- Front door of a machine's hood. It lifts 80 degrees for access to the heads and carries the touch-screen PC.
- Datum: hinge axis and machine's centreline.
- Hinges: M4 at x ±219 and ±249 mm, 13 mm in front of the axis, on a face 7 mm below it.
- Roof edge: 1 mm behind the axis, level with that face.
- Side cheeks: inner faces at ±402 mm; front 50 mm before the axis, outer nose radius 30 mm, lower edge 357 mm down.
- Fixed stop plates behind the lower edge, 33.8 mm in front of the axis; their rubber buffers meet the door's back.
- PC: 376 x 250 mm, 2.9 kg, centre at x = 6, 197 mm down; M4 on a 100 mm square, leads from its middle.
- Power button: 22 mm, x = 295, 195 mm down.
- Four upright stiffeners behind, at the hinges and the two 100 N gas springs.
- 200 a year.

The hood should look like one surface, so the door follows the cheeks: a level top, a 30 mm outer nose and a flat front 50 mm before the hinge axis. It is 802 mm wide, which leaves 1 mm to each cheek.

One sheet of 1.2 mm DC01, laser-cut and bent, makes all of it. The stiffeners take the hinge and spring forces, so thicker sheet would only load the springs.

The flat part is about 318 mm high and takes the 250 mm screen with room to spare. The lower edge turns in by 13 mm; this stiffens it, gives hands a folded edge to lift by, and ends 3 mm short of the stop plates.

The PC hangs on four 4.5 mm holes around a 30 mm hole, whose grommet guides its leads straight through. The power button has a 22.2 mm hole beside the screen.

CAD program (FreeCAD, mm):

```python
"""Door, shut. x = 0 is the machine's centreline, y runs to the rear and z up; the hinge axis lies at y = 335, z = 864."""

import math

import FreeCAD as App
import Part
from FreeCAD import Vector

DOWN = Vector(0, 0, -1)
BACK = Vector(0, 1, 0)
SIDES = {"left": -1, "right": 1}


def grid(xs, ys, zs):
    """Every point with these coordinates; each is a number or several."""
    xs, ys, zs = ([v] if isinstance(v, (int, float)) else v for v in (xs, ys, zs))
    return [(x, y, z) for x in xs for y in ys for z in zs]


def pair(half, middle=0):
    return middle - half, middle + half


def both(points):
    return [(s * x, y, z) for s in SIDES.values() for x, y, z in points]


THREAD = {3: (0.5, 2.5, 3.4, 6), 4: (0.7, 3.3, 4.5, 8), 5: (0.8, 4.2, 5.5, 10), 6: (1, 5, 6.6, 11), 8: (1.25, 6.8, 9, 15), 10: (1, 9, 11, 18), 12: (1.75, 10.2, 13.5, 20)}
WIDTH = 900
SIDE = 48
SHEET = 1.2
INNER = WIDTH / 2 - SIDE
SEAM = 0.5
PANEL = INNER - SEAM  # half width of the panels between the side frames
HOOD_Y, HOOD_Z, ROOF, HOOD_R = 285, 507, 857, 30
HINGE_X = 234
HINGE_Y = 335
HINGE_SCREWS = grid(pair(15), 13, 0)  # of one leaf, from the pin
SCREEN_Z = 667
SCREEN_X = 6
VESA = grid(pair(50, SCREEN_X), 0, pair(50, SCREEN_Z))  # VESA 100
PC_DUCT = (SCREEN_X, HOOD_Y, SCREEN_Z)  # the PC's leads
BUTTON_HOLE = 22.2
POWER_BUTTON = (295, 669)
UPRIGHT_WALL = 4
TRAY_T = 2
GROMMETS = {"Deck grommet": (12, 8, SHEET), "Lead grommet": (30, 24, SHEET), "Tray grommet": (20, 15, TRAY_T), "Loom grommet": (30, 24, TRAY_T),
            "Air grommet": (20, 15, UPRIGHT_WALL), "Duct grommet": (32, 26, UPRIGHT_WALL)}


def drill(d, points, way, depth):
    return [Part.makeCylinder(d / 2, depth, Vector(p), way) for p in points]


def shifted(points, way, far):
    return [Vector(p) + way * far for p in points]


def clear(m, points, way, depth):
    """A clearance hole."""
    return drill(THREAD[m][2], points, way, depth)


def duct(grommet, points, way):
    hole, _, wall = GROMMETS[grommet]
    return drill(hole, points, way, wall)


def folded(x, inset):
    """The points along one face of the folded sheet, this far in from its outer face."""
    front, bottom, top = HOOD_Y + inset, HOOD_Z + inset, ROOF - inset
    upper = HOOD_R - inset
    lower = 2 * SHEET - inset  # this bend has an inner radius of SHEET
    k = 1 - math.sqrt(0.5)
    return [Vector(x, y, z) for y, z in [
        (HINGE_Y - 1, top),
        (front + upper, top), (front + k * upper, top - k * upper), (front, top - upper),
        (front, bottom + lower), (front + k * lower, bottom + k * lower), (front + lower, bottom),
        (HOOD_Y + 13, bottom),
    ]]


def face_edges(p):
    return [
        Part.LineSegment(p[0], p[1]).toShape(),
        Part.Arc(p[1], p[2], p[3]).toShape(),
        Part.LineSegment(p[3], p[4]).toShape(),
        Part.Arc(p[4], p[5], p[6]).toShape(),
        Part.LineSegment(p[6], p[7]).toShape(),
    ]


left, right = pair(PANEL - SEAM)
outer = folded(left, 0)
inner = folded(left, SHEET)[::-1]
section = Part.Wire([
    *face_edges(outer),
    Part.LineSegment(outer[-1], inner[0]).toShape(),
    *face_edges(inner),
    Part.LineSegment(inner[-1], outer[0]).toShape(),
])
door = Part.Face(section).extrude(Vector(right - left, 0, 0))

holes = clear(4, both([(HINGE_X + x, HINGE_Y - y, ROOF) for x, y, _ in HINGE_SCREWS]), DOWN, SHEET)
holes += clear(4, shifted(VESA, BACK, HOOD_Y), BACK, SHEET)
holes += drill(BUTTON_HOLE, [(POWER_BUTTON[0], HOOD_Y, POWER_BUTTON[1])], BACK, SHEET)
holes += duct("Lead grommet", [PC_DUCT], BACK)
door = door.cut(holes)

result = door
Part.show(result)
```
